Exhaust gas leaves a vacuum pump through a mesh pad under the top plate. Something must hold the pad up and keep splashing oil from shooting straight into it.

Datum: centre of the plate's underside; x across, y to the rear, z up.

- Pad: 15 mm in x, 13 mm in y, 11 mm thick, against the plate and centred at y = 11. The gas outlet's stub, 12 mm across, comes through the plate there and sinks 2.1 mm into the pad, which keeps it from sliding sideways or rearwards.
- Plate: two M3 threads, 3.8 mm deep, at x = ±4, y = −1.5.
- All of it must pass through an opening 20 × 36 mm, centred on the datum, 36 mm along y.
- Gas, up to 1.4 m³/h, must still reach the pad.
- Oil mist and water vapour, up to 90 °C. Nothing may flake into the oil.
- Needed: 1,000 a year.

The pad weighs about a gram, so the part needs shape more than strength. One strip of 0.6 mm stainless 304, laser cut and bent twice, does the job. It needs no coating that could flake, and no press tool.

The strip forms a Z. A foot with two 3.4 mm holes lies under the plate. A web drops at y = 3.5, just ahead of the pad. A shelf then runs rearwards with its top 11 mm below the plate, which is the pad's thickness. Splashes from below meet the shelf, and those from the front meet the web.

The strip is 15 mm wide, like the pad. It leaves 2.5 mm on each side in the 20 mm opening, and the pad's sides and rear stay open. Gas has to turn round the shelf to enter, and heavier drops are thrown out on the way. Both bends have a 0.6 mm inside radius, equal to the sheet.

The part in OpenSCAD (millimetres):

```openscad
// Baffle.

$fn = 96;

CLEAR_3 = 3.4;
BAFFLE_W = 15;
BAFFLE_T = 0.6;
BAFFLE_Y = [-5, 3.5, 17];
FILTER_T = 11;
BAFFLE_SCREWS = [[-4, -1.5], [4, -1.5]];
eps = 0.01;

foot = BAFFLE_Y[0];
web = BAFFLE_Y[1];
end = BAFFLE_Y[2];
high = -BAFFLE_T / 2;
low = -BAFFLE_T / 2 - FILTER_T;

function arc(centre, r, from, to, steps = $fn / 4) =
    [for (i = [0:steps])
        let (a = from + (to - from) * i / steps)
        centre + r * [cos(a), sin(a)]];

// Cylinders that go down from z, to be cut away.
module holes(places, d, z, depth) {
    for (p = places)
        translate([p[0], p[1], z - depth - eps])
            cylinder(d = d, h = depth + 2 * eps);
}

// Bent sheet, stepping down at the web, from its middle line and its inside radius.
module folded(thickness, radius, width) {
    middle = radius + thickness / 2;
    outside = radius + thickness;
    upper = [web - middle, high - middle];
    lower = [web + middle, low + middle];

    rotate([90, 0, 90])
        linear_extrude(height = width, center = true)
            polygon(concat(
                [[foot, high + thickness / 2]],
                arc(upper, outside, 90, 0),
                arc(lower, radius, 180, 270),
                [[end, low + thickness / 2], [end, low - thickness / 2]],
                arc(lower, outside, 270, 180),
                arc(upper, radius, 0, 90),
                [[foot, high - thickness / 2]]
            ));
}

difference() {
    folded(BAFFLE_T, BAFFLE_T, BAFFLE_W);
    holes(BAFFLE_SCREWS, CLEAR_3, 0, BAFFLE_T);
}
```
